- Closes one side of a driverless forklift's body and ties its cross walls together. The battery must pass out through it.
- Datum: x forward from the rear bumper, z up from the floor.
- Room across the truck: cross walls and floor end 476 mm from the middle; a side beam lies against the panel at 484.
- Floor: z 88 to 108. Cross walls: x 606 to 621 and 867 to 887. Front wall: x 1,072. A spacer starts at x 1,130.
- Rear skirt: ends at x 250, z 88 to 334.
- A plastic rear shell overlaps outside; its edge runs from x 327 at z 340 to x 346 at z 940. The top cover's lower edge falls from z 1,249 at x 466 to z 1,176 at x 970.
- Battery: x 630 to 862, standing at z 283, 527 high with its socket. A flush door closes the way.
- Bending: about 2.5 kN m.
- 400 a year, for left and right.

The walls and the beam leave exactly 8 mm, so this is an 8 mm S235 plate, laser-cut and welded in. It stays flat and has no handed features, so one part serves both sides. Either face may end up outside, and the edges of both are broken.

The outline follows the covers. Its rear edge runs about 35 mm inside the shell's edge, and its top rises behind the cover's lip, so neither joint shows a gap.

The door opening is 260 x 748 mm, from x 617 to 877. The battery passes with 13 and 15 mm to spare, and the sill at z 283 is level with its base. The opening is wider than the bay between the cross walls, so their edges show by 4 and 10 mm and the flush door rests on them.

Beside the opening, about 200 mm of plate remains above and below, 950 mm apart. The bending puts 2.6 kN into each strip, or under 2 MPa.

The part in CadQuery (millimetres):

```python
"""Side panel."""

import math
import cadquery as cq

BELLY = 88
SKIN = 8
SKIRT_TOP = 334
SKIRT_END = 250
DOOR_X = (617, 877)
DOOR_Z = (283, 1031)
COVER_FOOT = 1176


def corner_arc(before, corner, after, r):
    """Start, middle and end of the arc that rounds a corner."""
    p = cq.Vector(*corner)
    a, b = (cq.Vector(*before) - p).normalized(), (cq.Vector(*after) - p).normalized()
    half = a.getAngle(b) / 2
    reach = r / math.tan(half)
    return p + a * reach, p + (a + b).normalized() * (r / math.sin(half) - r), p + b * reach


rear = [(430, 1254), (385, 1235), (345, 1170), (315, 1000), (295, 700), (290, 400), (SKIRT_END, SKIRT_TOP), (SKIRT_END, BELLY)]
front = [(1130, BELLY), (1130, 400, 3000), (1106, 760, 3000), (1056, 1140, 60), (1020, COVER_FOOT - 2), (1002, COVER_FOOT - 2), (998, 1184), (735, 1240, 2700)]
corners = rear + front

outline = cq.Workplane("XZ").moveTo(*corners[0])
for before, corner, after in zip(corners, corners[1:], corners[2:] + corners[:1]):
    if len(corner) == 3:
        start, middle, end = corner_arc(before[:2], corner[:2], after[:2], corner[2])
        outline = outline.lineTo(start.x, start.y).threePointArc((middle.x, middle.y), (end.x, end.y))
    else:
        outline = outline.lineTo(*corner)
panel = outline.close().extrude(SKIN / 2, both=True)

door = (
    cq.Workplane("XZ")
    .center(sum(DOOR_X) / 2, sum(DOOR_Z) / 2)
    .rect(DOOR_X[1] - DOOR_X[0], DOOR_Z[1] - DOOR_Z[0])
    .extrude(SKIN, both=True)
    .edges("|Y")
    .fillet(6)
)

result = panel.cut(door)
```
